Design the gear on the rear end of the innermost of three concentric shafts in a robot's forearm drive.

Datum: the rear face of the shaft's bearing, measured toward the rear cover. The shaft is Ø12, ends at 17.5, and carries a 4 × 4 × 12 key centred at 9, sunk 2.5. An M5 screw with an 18 mm end washer clamps the gear against the bearing's inner ring, which is 15.8 across.

Round that bearing, a Ø44 hub ends level with the datum and turns at another speed; the gear must not rub on it or on the bearing's outer ring. The cover's inner face is at 20, with a Ø24 recess 9 deep on the axis, where the screw's head turns.

The mating pinion has 27 teeth of module 2 at 20°, from 5 to 19, on a centre distance of 66. Peak torque is 2 N m at up to 2800 rpm, in grease. Flank grinding has to be bought outside. 200 a year.

39 teeth follow from the distance: 66 − 27. Two newton metres on a 39 mm radius are only 51 N, so strength does not size this gear. Speed matters more: the teeth run at 11 m/s, so the flanks are ground after hardening, at an outside house.

The teeth are 12 wide, from 6 to 18, inside the pinion's width and 2 from the cover. The bore is 18 long and holds the whole key. It overhangs the shaft's end by 0.5, so the end washer clamps the gear and not the shaft.

Toward the bearing, a Ø24 hub ends 1 short of the datum. Only a Ø15 nose reaches the inner ring, so nothing else touches. The keyway is cut to a radius of 7.7, just beyond the nose, so the broach runs straight through.

The blank is turned from 16MnCr5, broached, hobbed and case hardened, and the bore is ground.

The part in FreeCAD (millimetres):

```python
"""J6 wheel, on the innermost shaft. Z runs along the shaft: the brief's datum is at z = 124, and the rear cover lies toward -Z."""

import math
import FreeCAD as App
import Part
from FreeCAD import Vector

LEAD = 0.5  # lead-in chamfer
BACKLASH = 0.1  # of a module
PRESSURE_ANGLE = 20


class Key:
    """A DIN 6885 parallel key on a shaft, sunk into it by seat."""

    def __init__(self, shaft, width, height, seat):
        self.shaft = shaft
        self.width = width
        self.floor = shaft / 2 - seat
        self.roof = self.floor + height + 0.2


KEY_12 = Key(12, 4, 4, 2.5)


class Gear:
    """Spur teeth from z0 to z1, with a tooth on +X."""

    def __init__(self, module, teeth, z0, z1):
        self.module = module
        self.teeth = teeth
        self.z0 = z0
        self.z1 = z1
        self.pitch = module * teeth / 2
        self.tip = self.pitch + module


def polar(r, angle, z):
    return Vector(r * math.cos(math.radians(angle)), r * math.sin(math.radians(angle)), z)


def turn(points):
    """Revolves a profile (r, z) about Z."""
    corners = [Vector(r, 0, z) for r, z in points]
    face = Part.Face(Part.makePolygon(corners + corners[:1]))
    return face.revolve(Vector(0, 0, 0), Vector(0, 0, 1), 360)


def keyway(key, z0, z1):
    """Broached through a hub, on +X."""
    return Part.makeBox(key.roof, key.width, z1 - z0, Vector(0, -key.width / 2, z0))


def flank(module, teeth):
    """Points (radius, half the tooth's angle) up an involute flank: root, foot, pitch line, beyond the tip."""
    r, pressure = module * teeth / 2, math.radians(PRESSURE_ANGLE)
    base, root = r * math.cos(pressure), r - 1.25 * module

    def half(radius):
        roll = math.acos(min(base / radius, 1))
        return math.degrees((math.pi - BACKLASH) * module / 2 / (2 * r) + math.tan(pressure) - pressure - math.tan(roll) + roll)

    foot = max(base, root + 0.3 * module)
    return [(root, half(foot) + math.degrees(0.22 * module / root)), *[(radius, half(radius)) for radius in (foot, r, r + 1.05 * module)]]


def cut_teeth(blank, gear):
    step = 360 / gear.teeth
    rising = [polar(r, a, gear.z0) for r, a in flank(gear.module, gear.teeth)]
    falling = [polar(r, step - a, gear.z0) for r, a in flank(gear.module, gear.teeth)]
    outside = polar(gear.tip + gear.module, step / 2, gear.z0)
    gap = Part.Wire([
        Part.Arc(*rising[1:]).toShape(),
        Part.makeLine(rising[-1], outside),
        Part.makeLine(outside, falling[-1]),
        Part.Arc(*falling[:0:-1]).toShape(),
        Part.makeLine(falling[1], falling[0]),
        Part.makeLine(falling[0], rising[0]),
        Part.makeLine(rising[0], rising[1]),
    ])
    cutter = Part.Face(gap).extrude(Vector(0, 0, gear.z1 - gear.z0))
    cutters = [cutter.rotated(Vector(0, 0, 0), Vector(0, 0, 1), i * step) for i in range(gear.teeth)]
    return blank.cut(cutters)


J6_WHEEL = Gear(2, 39, 106, 118)
INNER_SHOULDER = 15
REAR_TUBE_X = 124
J6_NOSE_R = INNER_SHOULDER / 2  # the wheel bears on the bearing's inner ring with this nose; its keyway runs out clear through it
J6_WHEEL_BLANK = [
    (KEY_12.shaft / 2, J6_WHEEL.z0 + LEAD),
    (KEY_12.shaft / 2 + LEAD, J6_WHEEL.z0),
    (J6_WHEEL.tip, J6_WHEEL.z0),
    (J6_WHEEL.tip, J6_WHEEL.z1),
    (12, J6_WHEEL.z1),
    (12, REAR_TUBE_X - 1),
    (J6_NOSE_R, REAR_TUBE_X - 1),
    (J6_NOSE_R, REAR_TUBE_X),
    (KEY_12.shaft / 2, REAR_TUBE_X),
]

piece = turn(J6_WHEEL_BLANK)
# half a tooth round, so that the seam of the tip cylinder falls in a gap
piece = piece.rotated(Vector(0, 0, 0), Vector(0, 0, 1), 180 / J6_WHEEL.teeth)
piece = cut_teeth(piece, J6_WHEEL)
piece = piece.cut(keyway(KEY_12, J6_WHEEL.z0, REAR_TUBE_X))

result = piece
Part.show(result)
```
